Under the nose of a 1:43 tractor, the steering linkage is there to be seen; the front wheels are fixed straight ahead. Design it as one piece.

Datum: the ground below the middle of the front axle, x rearward, z up, in mm.

- It mounts on the two kingpins of the axle beam at x 0, y ±12. Their flat tops are 2.6 across at z 17.8, each with a hole 1.3 across and 1.6 deep.
- The beam between them is 2.1 thick, centred at z 16.5.
- The front wheels turn beside it. Their tyres' inner faces come in to y ±15.
- The chassis's nose hangs above it from z 19.1, within y ±6.5.
- It should show a track rod ahead of the beam, steering arms and a drag link.
- It carries no load beyond a brush with a finger. 30,000 a year, painted to match the tractor.

A linkage that never moves can be one ABS moulding. Assembly is then two glued pegs, 1.1 mm across and 24 mm apart, which leave 0.1 mm a side for glue in the kingpins' holes.

The rod is 1.2 mm thick and lies 4.4 mm ahead of the axle line. From it, arms 1.2 mm wide climb over the beam's ends to caps on the kingpins. The ends of the rod reach y ±13, so the turning tyres keep 2 mm of room.

A third arm at y 7.7 and a short link with two ball ends suggest the drag link. That arm ends 0.25 mm above the beam and doesn't touch it.

The mould parts through the rod and climbs with the arms, so no slides are needed. The thinnest section is about 0.8 mm, where the arms slope. The gate sits behind a kingpin cap.

The model, in FreeCAD:

```python
"""Track rod."""

from math import radians, tan

import FreeCAD as App
import Part
from FreeCAD import Vector

CORE_DRAFT = 2.5
PEG_D = 1.1
PEG_L = 1.4
WIRE_D = 1.1
KINGPIN_Y = 12
KINGPIN_TOP = 17.8
ROD_X, ROD_Z, ROD_D, EYE_D, EYE_H, SLEEVE_D, SLEEVE_L = -4.4, 16.3, 1.2, 2, 2, 1.5, 2.4
ARM_KNEE_X, ARM_W, ARM_T = -1.3, 1.2, 1
DRAG_X, DRAG_Y, DRAG_BALL, BALL_PIN_L = -5.7, 7.7, 1.7, 1.3
COLLAR_H = 1.2
SIDES = (-1, 1)


def rod(x, y, d, length):
    """A round bar at rod height, which runs from y towards -y."""
    return Part.makeCylinder(d / 2, abs(length), Vector(x, y, ROD_Z), Vector(0, -length, 0))


def tapered(d, depth, top):
    """A tenon, which narrows downward."""
    return Part.makeCone(d / 2, d / 2 - depth * tan(radians(CORE_DRAFT)), depth, top, Vector(0, 0, -1))


arm = [(ROD_X - ARM_T / 2, ROD_Z - ARM_T / 2), (ROD_X, ROD_Z - ARM_T / 2), (ARM_KNEE_X, KINGPIN_TOP), (0, KINGPIN_TOP)]
outline = arm + [(x, z + ARM_T) for x, z in reversed(arm)]

linkage = rod(ROD_X, KINGPIN_Y, ROD_D, 2 * KINGPIN_Y)
for y in (-KINGPIN_Y, KINGPIN_Y, DRAG_Y):  # steering arms, and a dummy drop arm
    wire = Part.makePolygon([Vector(x, y - ARM_W / 2, z) for x, z in outline + outline[:1]])
    linkage = linkage.fuse(Part.Face(wire).extrude(Vector(0, ARM_W, 0)))

for side in SIDES:
    y = side * KINGPIN_Y
    eye = Part.makeCylinder(EYE_D / 2, EYE_H, Vector(ROD_X, y, ROD_Z - EYE_H / 2))
    sleeve = rod(ROD_X, y, SLEEVE_D, side * SLEEVE_L)
    kingpin = Vector(0, y, KINGPIN_TOP)
    collar = Part.makeCylinder(EYE_D / 2, COLLAR_H, kingpin)
    peg = Part.makeCylinder(PEG_D / 2, PEG_L, kingpin, Vector(0, 0, -1))
    linkage = linkage.fuse(eye).fuse(sleeve).fuse(collar).fuse(peg)

linkage = linkage.fuse(rod(DRAG_X, KINGPIN_Y, WIRE_D, KINGPIN_Y - DRAG_Y))
for y in (DRAG_Y, KINGPIN_Y):
    centre = Vector(DRAG_X, y, ROD_Z)
    ball = Part.makeSphere(DRAG_BALL / 2, centre)
    linkage = linkage.fuse(ball).fuse(tapered(WIRE_D, BALL_PIN_L, centre))

result = linkage.removeSplitter()
Part.show(result)
```
